Turned by a hand lever, this bolt pulls a clamp block down and so locks a rotary table. The block's top is 14.6 mm above an iron pad and has an 8.4 mm hole; below it the pad is tapped M8, 15 mm deep. The lever is a rod with an M8 thread, 10 mm long, that enters the bolt crosswise. The table's edge, 10 mm from the bolt's axis, stands in the lever's way, and the angle at which the bolt comes tight is left to chance. The lever must therefore be able to enter from either of two opposite directions, whichever leaves it room to swing. The operator pulls with 150 N at 43 mm from the bolt's axis. Work may overhang the table at 14.4 mm above the block's top, and nothing may touch it. Each product uses two, which makes 3,000 a year, in coolant and chips.

A pull of 150 N at 43 mm is 6.5 Nm, which gives about 4.8 kN in an M8 thread, or 131 MPa over its 36.6 mm2. Free-cutting steel is enough for that, and it turns and threads quickly. Chrome keeps off rust.

The shank is 27 mm long: 14.6 mm passes the block and 12.4 mm engages the pad, one and a half diameters, without reaching the end of the 15 mm thread. Only the lower 20 mm is threaded.

The head is a plain cylinder, 14 mm across, that presses on the block round its hole. It is 13.5 mm high, so it stays 0.9 mm below overhanging work when tight. The cross hole is tapped M8 right through at mid-height. The lever can thus enter from either side, and 2.75 mm of metal remains above and below it.

The part in build123d (millimetres):

```python
"""Clamp bolt."""

from build123d import *

EDGE = 0.5
PITCH = {3: 0.5, 4: 0.7, 5: 0.8, 6: 1, 8: 1.25, 10: 1.5, 16: 1}
KNOB_D = 14
KNOB_H = 13.5
CLAMP_L = 27
LEVER_D = 8


def chamfered(points):
    """The corners of an outline; a third number chamfers that corner."""
    out = []
    for k, point in enumerate(points):
        here = Vector(*point[:2])
        if len(point) == 2:
            out.append(point)
        else:
            out += [tuple(here + (Vector(*points[j][:2]) - here).normalized() * point[2])[:2] for j in (k - 1, (k + 1) % len(points))]
    return out


def section(points, plane=Plane.XZ):
    """A closed outline on a plane; on XZ it is the (radius, z) section of a turned piece."""
    return plane * Face(Wire.make_polygon(chamfered(points)))


def radial(r, turn, z):
    """A place on a cylinder, with its z pointing outward."""
    return Rot(0, 0, turn) * Pos(r, 0, z) * Rot(0, 90, 0)


def tip(m, length):
    """The section of a thread's chamfered end, at z = -length."""
    return [(0, -length), (m / 2, -length, 0.7 * PITCH[m])]


m = 8
length = CLAMP_L
cross_hole = LEVER_D

with BuildPart() as screw:
    revolve(section([*tip(m, length), (m / 2, 0), (KNOB_D / 2, 0, EDGE), (KNOB_D / 2, KNOB_H, 1), (0, KNOB_H)]), Axis.Z)
    with Locations(radial(0, 0, KNOB_H / 2)):
        Hole(cross_hole / 2)

result = screw.part
```
